- Carries a robot arm on its floor stand, between a foot plate and a top plate.
- Heights from the floor: the foot plate's upper face is at 12 mm, the top plate's lower face at 636 mm. Both plates are steel, with a 60 mm hole in the middle.
- Four tapped M8 holes go through the top plate on a 132 mm circle; stay inside them.
- The arm puts up to 150 N m on the top, as bending in any direction and as twist. An overload brings 195 N m. The weight is about 250 N.
- At 150 N m the top may tilt or twist by 0.5 mrad at most, since the arm magnifies it.
- Indoors, knocked by trolleys.
- 1,500 a year.

Stiffness decides here, not strength. A round tube is equally stiff in every direction and good in twist, and needs only two square saw cuts, 624 mm apart. I take 101.6 × 4 mm in S235, which welds to both plates and is powder coated afterwards.

Its second moment is 1.46 million mm⁴. The top tilts 150,000 × 624 / (210,000 × 1.46 million) = 0.31 mrad and twists 150,000 × 624 / (80,000 × 2.93 million) = 0.40 mrad, both under 0.5. A 60.3 × 4 mm tube would tilt 1.6 mrad. At 195 N m the bending stress is only 7 MPa.

The holes' inner edges lie 62 mm from the axis and the tube's wall at 50.8 mm, so 11 mm remain for the weld. The tube weighs about 6 kg.

The part in CadQuery (millimetres):

```python
"""Pedestal column. It stands on z = 0, the foot plate's upper face, 12 above the floor."""

import cadquery as cq

STAND_H = 650
FOOT_T = 12
COLUMN_D, COLUMN_WALL = 101.6, 4
TABLE_T = 14

COLUMN_L = STAND_H - FOOT_T - TABLE_T

result = (
    cq.Workplane("XY")
    .circle(COLUMN_D / 2)
    .circle(COLUMN_D / 2 - COLUMN_WALL)
    .extrude(COLUMN_L)
)
```
